A level drag chain carries hoses and cables from a manipulator's column to its swinging jib, and this part holds up the chain's fixed end. It stands on the column's flat top plate, which is the datum. The chain's bracket is screwed to an upright flat bar of S355, 100 mm wide and 10 mm thick, whose foot is 180 mm above the plate and which is welded flat against this part; the chain's middle is 420 mm up. The swing pulls and twists the chain's end both ways. A 12 mm vent hole in the top plate, 31 mm from this part's centre, must open into it if it is hollow; a 6 mm lid, 94 mm square, is then welded on its top to keep the dust out. Three a year, for a dusty mill hall.

Loads come from several directions and include twist, which calls for a closed section. A square tube also offers the flat face that the bar needs.

The tube is 100 × 100 × 5 mm in S355, sawn square to 250 mm. It is as wide as the bar, though its corners, rounded to 10 mm, leave 80 mm of flat. The bar's foot is 180 mm up, so the two overlap by 70 mm, enough for a weld down each side, in the groove between the bar and the rounded corner. Going higher would stiffen the bar, which is far weaker than the tube, but it needs no help: even 500 N at the chain's middle, 170 mm above the tube, bends it with 500 × 170 / (100 × 10² / 6) = 51 N/mm², and S355 yields at 355.

The inside is 90 mm wide, so the vent hole, whose edge lies 37 mm from the centre, opens clear of the wall. The foot is welded to the top plate all round. Two saw cuts are the only work on the piece.

The part in FreeCAD (millimetres):

```python
"""Column post."""

import FreeCAD as App
import Part
from FreeCAD import Vector

CAP_Z = 3940
CAP_THICK = 10
COLUMN_POST = (100, 100, 5, 10)
COLUMN_POST_TOP = 4200


def oblong(wide, high, long, r):
    """An upright bar, centred on the Z axis, with its four long edges rounded."""
    bar = Part.makeBox(wide, high, long, Vector(-wide / 2, -high / 2, 0))
    upright = [e for e in bar.Edges if abs(e.Vertexes[0].Z - e.Vertexes[1].Z) > 1e-6]
    return bar.makeFillet(r, upright)


def hollow(wide, high, wall, r, long):
    return oblong(wide, high, long, r).cut(oblong(wide - 2 * wall, high - 2 * wall, long, r - wall))


long = COLUMN_POST_TOP - CAP_Z - CAP_THICK

result = hollow(*COLUMN_POST, long)
Part.show(result)
```
